A drone stands on two runners, one each side; design the runner. We need 120 a year.

Datum: the runner's axis, midway between its two legs, nose toward −y. The floor is 17 mm below.
- Leg fittings, 20 mm long with 14.4 mm bores, are bonded on at y −122 and 122 mm. A third fitting, from y 276 to 296 mm, ends the runner at the tail.
- Foam sleeves with 14 mm bores fill the lengths between, and one follows the nose.
- All three fittings slide on from the tail.

The nose must ride over grass and stones, and reach no farther than y −340 mm. In a 3 g landing one runner carries 486 N, in the worst case all at its nose. It must spring back. It works in wet grass and mud.

The fittings' bores set the outside at 14 mm, with 0.2 mm of glue all round. What remains is the wall, the alloy and the nose.

The worst lever runs from the front fitting's edge at y −132 mm to the tip at −309 mm: 486 N x 177 mm is 86 N m. A 2 mm wall gives a section modulus of 199 mm³, so the stress is 432 MPa. 6061-T6 yields at about 276 MPa and would stay bent; 7075-T6 holds to about 500.

That alloy cracks if bent hard, so the tube is bent soft, fresh from the quench, and then aged to T6 and anodised. There is a single bend, with a generous radius of 70 mm. From there the nose rises at 24° and ends about 24 mm higher, enough to ride over grass. The rest is straight, so fittings and foam slide on from the tail.

CAD program (CadQuery, mm):

```python
"""Skid."""

import math

import cadquery as cq

TUBE_D = 14
SKID_WALL = 2
SKID_TAIL = 296
SKID_BEND_Y = -256
SKID_BEND_R = 70
SKID_RISE = 24
SKID_TIP = 58

rise = math.radians(SKID_RISE)
SKID_NOSE = (SKID_BEND_Y - SKID_TIP * math.cos(rise), SKID_TIP * math.sin(rise))
bore = TUBE_D - 2 * SKID_WALL

# distance from the bend's corner to each end of its arc
setback = SKID_BEND_R * math.tan(rise / 2)

path = (
    cq.Workplane("YZ")
    .moveTo(SKID_TAIL, 0)
    .lineTo(SKID_BEND_Y + setback, 0)
    .tangentArcPoint(
        (SKID_BEND_Y - setback * math.cos(rise), setback * math.sin(rise)),
        relative=False,
    )
    .lineTo(*SKID_NOSE)
)

result = (
    cq.Workplane("XZ", origin=(0, SKID_TAIL, 0))
    .circle(TUBE_D / 2)
    .circle(bore / 2)
    .sweep(path)
)
```
